In the bend drive of a robot wrist, this wheel is driven by a 22-tooth pinion of module 1 on an axle 45 mm away, and turns the next pinion, on whose end it sits. That seat is 18.03 mm across and 9 mm long, on a pinion bored 12 mm, and ends at a shoulder; from the shoulder to the gearbox lid there are 9.75 mm. The driving pinion's teeth run from 2 mm short of the shoulder to 8 mm past it, toward the lid. To remove play, a loose toothed wheel, 3 mm thick with a 45 mm bore, must turn slightly beside this one, pushed round by two springs 4 mm thick and 10 mm long at radius 27 and kept by a spiral ring for a groove 43.8 mm across and 1 mm wide. While the pair is fitted, a 3 mm pin at the same radius holds it wound up. The wheel passes up to 9.7 N m in grease, and teeth can't be ground.

Twice 45 mm less 22 gives 68 teeth. The room to the lid is short, so the wheel is a 4 mm toothed disc with a 5 mm hub beside it: 9 mm in all, with 0.75 mm left to the lid.

The hub does two jobs. Outside, at 44.96 mm, it carries the loose wheel, with the ring's groove just beyond it. Inside, it lengthens the 18 mm bore to the whole seat. The 0.03 mm press fit gives roughly 88 MPa there, and over the 8 mm between the bore's chamfers 0.12 × 88 × π × 18 × 8 × 9 mm = 43 N m of grip, so no key is needed for 9.7 N m.

Two recesses, each 2 mm deep, hold half of each spring; the other half lies in the loose wheel. A 3 mm hole takes the setting pin.

It is turned from tempered 42CrMo4. The seats are ground and the teeth hobbed on them, indexed from the pin hole so that both wheels' teeth line up.

The part in CadQuery (millimetres):

```python
"""J5 second wheel."""

import math
from math import acos, cos, degrees, radians, sin, tan
import cadquery as cq


def polar(radius, angle):
    return radius * cos(radians(angle)), radius * sin(radians(angle))


FIT = 0.04
LEAD_IN = 0.5
SPRUNG_PLAY = 0.08
MODULE, TEETH, WIDTH = 1, 68, 4
SCISSOR_WIDTH, SCISSOR_BORE, SCISSOR_HUB, RING_ROOT, RING_GROOVE = 3, 45, 5, 43.8, 1
SCISSOR_SEAT = SCISSOR_BORE - FIT
SPRING_OUTER = 4
SPRING_FITTED = 10
SPRING_RADIUS = 27
SECOND_SPRINGS = 2
SPRING_SLACK = 0.5
RECESS_CORNER = 1.2
SECOND_RING = WIDTH + SCISSOR_WIDTH
SECOND_END = WIDTH + SCISSOR_HUB
OUTSIDE, BORE = 70, 18


def turned():
    """The turned blank, with a chamfer on each proud corner and the retaining ring groove."""
    rim, seat, groove, bore = OUTSIDE / 2, SCISSOR_SEAT / 2, RING_ROOT / 2, BORE / 2
    profile = [
        (bore + LEAD_IN, 0),
        (rim - LEAD_IN, 0),
        (rim, LEAD_IN),
        (rim, WIDTH - LEAD_IN),
        (rim - LEAD_IN, WIDTH),
        (seat, WIDTH),
        (seat, SECOND_RING),
        (groove, SECOND_RING),
        (groove, SECOND_RING + RING_GROOVE),
        (seat, SECOND_RING + RING_GROOVE),
        (seat, SECOND_END - LEAD_IN),
        (seat - LEAD_IN, SECOND_END),
        (bore + LEAD_IN, SECOND_END),
        (bore, SECOND_END - LEAD_IN),
        (bore, LEAD_IN),
    ]
    return cq.Workplane("XZ").polyline(profile).close().revolve(360, (0, 0, 0), (0, 1, 0))


def tooth_gaps():
    """The gaps of a 20 degree involute gear, with a tooth on +x."""
    pitch, slope = MODULE * TEETH / 2, radians(20)
    base, root, tip = pitch * cos(slope), pitch - 1.25 * MODULE, pitch + 1.05 * MODULE
    half_tooth = 90 / TEETH - degrees(SPRUNG_PLAY / 4 / pitch)

    def flank(radius, side):
        roll = acos(min(base / radius, 1))
        half_gap = 180 / TEETH - half_tooth + degrees(tan(roll) - roll - tan(slope) + slope)
        return polar(radius, 180 / TEETH + side * half_gap)

    radii = [root + (tip - root) * (k / 6) ** 1.5 for k in range(7)]
    low = [flank(r, -1) for r in radii]
    high = [flank(r, 1) for r in reversed(radii)]
    gap = (
        cq.Workplane("XY")
        .moveTo(*low[0])
        .spline(low[1:], includeCurrent=True)
        .lineTo(*polar(tip + MODULE, 180 / TEETH))
        .lineTo(*high[0])
        .spline(high[1:], includeCurrent=True)
        .close()
        .extrude(WIDTH)
        .val()
    )
    return cq.Compound.makeCompound(
        [gap.rotate(cq.Vector(0, 0, 0), cq.Vector(0, 0, 1), 360 * k / TEETH) for k in range(TEETH)]
    )


piece = turned()

# Recesses that stand off one end of the springs by the slack
recess = (
    cq.Workplane("XY", origin=(SPRING_RADIUS, SPRING_SLACK / 2, WIDTH - SPRING_OUTER / 2))
    .box(6, SPRING_FITTED + SPRING_SLACK, SPRING_OUTER / 2 + 1, centered=(True, True, False))
    .edges("|Z")
    .fillet(RECESS_CORNER)
)
for k in range(SECOND_SPRINGS):
    piece = piece.cut(recess.rotate((0, 0, 0), (0, 0, 1), 360 * k / SECOND_SPRINGS))

# Hole for the setting pin
setting_pin = (
    cq.Workplane("XY", origin=(0, 0, -1))
    .center(*polar(SPRING_RADIUS, 30))
    .circle(3 / 2)
    .extrude(WIDTH + 2)
)
piece = piece.cut(setting_pin)

result = piece.cut(tooth_gaps())
```
